The joint between a clamp's piston rod and its cross shaft. Distances run from the shaft's axis along the rod.

- Shaft: 19.97 mm, in a bronze bush 23.03 mm outside and 3 mm long, to be carried here.
- A link straddles this joint on the shaft. Its fork is 3.4 mm wide and 15 mm deep, its end radius is 13 mm, and it swings 90 degrees.
- Rollers: one of 34 mm on the shaft at each side of the link, starting 5.1 mm from the joint's middle plane.
- Rod: shoulder at 52 mm, its face 18.7 mm across, then a plain neck 13.6 mm across and 10 mm long, then 16.5 mm of M16 x 1.5. It must not work loose.
- Access when shut: a 13 mm hole in the housing, parallel to the shaft and centred at 43.4 mm.
- A sensor reads an M6 x 16 flag at 45.5 mm, square to the shaft. It must stand more than 21 mm from the rod's axis.
- Room: a round way of 32 mm.
- Thrust 1,180 N, pull 990 N.
- Yearly need: 1,500.

The forces are small, so the room sets the shape. A 28 mm bar of C45 runs in the 32 mm way with 2 mm all round. It is turned and tapped, and the rest is milled.

The shaft end is a tongue 3 mm thick for the 3.4 mm fork, rounded to 14 mm radius. It runs back 17.5 mm from the axis, so the full body clears the rollers' 17 mm radius by 0.5 mm, and the link's 13 mm end swings clear too. Beside the 23 mm bush hole, 2.5 mm remains on each side: 990 N / (5 x 3) = 66 MPa when the rod pulls.

The rod's shoulder seats on the end face. A 16.5 mm counterbore, 10 mm deep, surrounds the neck, and the thread follows. At 45.5 mm an M4 hole takes a set screw that bears on the neck, off the thread and within reach of the access hole. An M6 hole a quarter turn away takes the flag. Seated on the neck, it reaches 6.8 + 16 = 22.8 mm.

CAD program (CadQuery, mm):

```python
"""Coupling. Along x, from the cross shaft's axis."""

from math import radians, tan
import cadquery as cq

BUSH_EDGE, PIN_EDGE, SPIGOT_EDGE = 0.3, 0.5, 0.8
TONGUE_T = 3
COUPLING_BUSH_D = 23
COUPLING_D = 28
COUPLING_L = 52
TONGUE_L = 17.5
LOCK_AT = 45.5
LOCK_D = 4
FLAG_D = 6
SOCKET_D, SOCKET_L, SOCKET_TAP, SOCKET_DRILL = 16.5, 10, 29, 31.3
ROD_THREAD = 16
ROD_CORE = 14.5


r = COUPLING_D / 2
coupling = (
    cq.Workplane("YZ", origin=(-r, 0, 0))
    .circle(r)
    .extrude(COUPLING_L + r)
    .faces(">X")
    .edges()
    .chamfer(SPIGOT_EDGE)
)

# The tongue: flat on both sides, round at its end
for s in (1, -1):
    coupling = coupling.cut(
        cq.Workplane("XY")
        .box(COUPLING_L, COUPLING_D, r, centered=(False, True, True))
        .translate((TONGUE_L - COUPLING_L, 0, s * (TONGUE_T / 2 + r / 2)))
    )
coupling = coupling.cut(
    cq.Workplane("XY")
    .moveTo(0, r)
    .threePointArc((-r, 0), (0, -r))
    .lineTo(0, -2 * r)
    .lineTo(-2 * r, -2 * r)
    .lineTo(-2 * r, 2 * r)
    .lineTo(0, 2 * r)
    .close()
    .extrude(r, both=True)
)
coupling = (
    coupling.copyWorkplane(cq.Workplane("XY", origin=(0, 0, TONGUE_T / 2)))
    .pushPoints([(0, 0)])
    .cskHole(COUPLING_BUSH_D, COUPLING_BUSH_D + 2 * BUSH_EDGE, 90)
)

# The socket: countersink, plain bore, thread, tap drill and its point
socket = (
    cq.Workplane("XY", origin=(COUPLING_L, 0, 0))
    .polyline(
        [
            (0, 0),
            (0, SOCKET_D / 2 + PIN_EDGE),
            (-PIN_EDGE, SOCKET_D / 2),
            (-SOCKET_L, SOCKET_D / 2),
            (-SOCKET_L, ROD_THREAD / 2),
            (-SOCKET_TAP, ROD_THREAD / 2),
            (-SOCKET_TAP, ROD_CORE / 2),
            (-SOCKET_DRILL, ROD_CORE / 2),
            (-SOCKET_DRILL - ROD_CORE / 2 / tan(radians(70)), 0),
        ]
    )
    .close()
    .revolve(360, (0, 0, 0), (1, 0, 0))
)
coupling = coupling.cut(socket)

# Lock hole towards +z, flag hole towards +y
lock = cq.Workplane("XY", origin=(LOCK_AT, 0, 0)).circle(LOCK_D / 2).extrude(COUPLING_D)
flag = cq.Workplane("XZ", origin=(LOCK_AT, 0, 0)).circle(FLAG_D / 2).extrude(-COUPLING_D)

result = coupling.cut(lock).cut(flag)
```
